The trip unit of a breaker, under 1 kg, must come off its sprung carrier without being opened. Two of these pieces, 122 mm apart, locate and hold it.

Measure from the back of the unit's case. The case is 1.5 mm aluminium with a 5.3 mm hole; inside, one of the two also has to clamp an earth ring 0.8 mm thick. The carrier's edges bear on the case, and its web lies between 14.5 and 16 mm behind, with a 6.1 mm hole. From 19 mm on stands a fixed plate with a 10 mm hole, which must not be touched when the carrier moves on its rubber mounts. The breaker's closing shakes it all. Make 2,000 a year.

The stud stays on the case for good and lets go at the carrier, so it has a thread at one end and a clip at the other. It is turned from free-cutting steel and zinc-plated.

A collar 11 mm across and 6 mm long seats on the case and spreads the clamping over the thin aluminium. The M5 end is 8 mm long: 1.5 for the wall, 0.6 for a toothed washer, 0.8 for the earth ring and 4.7 for the nut make 7.6 mm. A 3.8 mm undercut at the shoulder lets the collar sit flat.

A 6 mm pin passes the carrier's hole with 0.1 mm of play. Its groove begins at 16 mm, at the web's far face, so a 5 mm snap-on clip holds the case against the carrier's edges. The pin ends at 21 mm, inside the fixed plate's hole, with 2 mm free all round.

CAD program (build123d, mm):

```python
"""Unit stud. Its shoulder on the case is z = 0."""

import math
from build123d import *

UNIT_Y = (345, 396)
CHANNEL_Y = (329, 330.5)


def outline(*corners):
    """A face through corners (u, v) or (u, v, radius)."""
    points, runs, edges = [Vector(c[0], c[1]) for c in corners], [], []
    for k, (corner, at) in enumerate(zip(corners, points)):
        if len(corner) > 2 and corner[2]:
            back, on = (points[k - 1] - at).normalized(), (points[(k + 1) % len(points)] - at).normalized()
            half = math.radians(back.get_angle(on)) / 2
            reach, crown = corner[2] / math.tan(half), corner[2] / math.sin(half) - corner[2]
            runs.append((at + back * reach, at + (back + on).normalized() * crown, at + on * reach))
        else:
            runs.append((at,))
    if sum(a.cross(b).Z for a, b in zip(points, points[1:] + points[:1])) < 0:
        runs = [run[::-1] for run in runs[::-1]]
    for run, following in zip(runs, runs[1:] + runs[:1]):
        if len(run) == 3:
            edges.append(Edge.make_three_point_arc(*run))
        if (following[0] - run[-1]).length > 1e-6:
            edges.append(Edge.make_line(run[-1], following[0]))
    return Face(Wire(edges))


def spun(*corners, axis=Axis.Z, mode=Mode.ADD):
    """Revolves a profile of (radius, place along the axis[, corner radius])."""
    plane = Plane.XZ if axis == Axis.Z else Plane.XY if axis == Axis.Y else Plane.ZX
    return revolve(plane * outline(*corners), axis, mode=mode)


def turned(start, *steps, bore=0, lead=0.4, axis=Axis.Z):
    """A stepped round: each step is (diameter, where it ends); both ends, and each press seat, have a lead-in."""
    profile, at, sizes = [], start, [d for d, _ in steps]
    for (d, end), before, after in zip(steps, sizes[:1] + sizes, sizes[1:] + sizes[-1:]):
        profile += [(d / 2, at + 0.5 * (0 < d - before < 0.5)), (d / 2, end - 0.5 * (0 < d - after < 0.5))]
        at = end
    first, last = profile[0][0], profile[-1][0]
    if lead:
        profile = [(first - lead, start), (first, start + lead), *profile[1:-1], (last, at - lead), (last - lead, at)]
    return spun((bore / 2, start), *profile, (bore / 2, at), axis=axis)


CLIPS = {3.2: (7, 0.6), 5: (11, 0.7), 6: (12, 0.7), 8: (16, 1), 10: (20, 1.2), 12: (23, 1.3)}


def groove_width(groove):
    return CLIPS[groove][1] + 0.05


clipped = UNIT_Y[0] - CHANNEL_Y[0]
with BuildPart() as part:
    turned(-8, (5, -1.5), (3.8, 0), (11, 6), (6, clipped), (5, clipped + groove_width(5)), (6, clipped + 5))

result = part.part
```
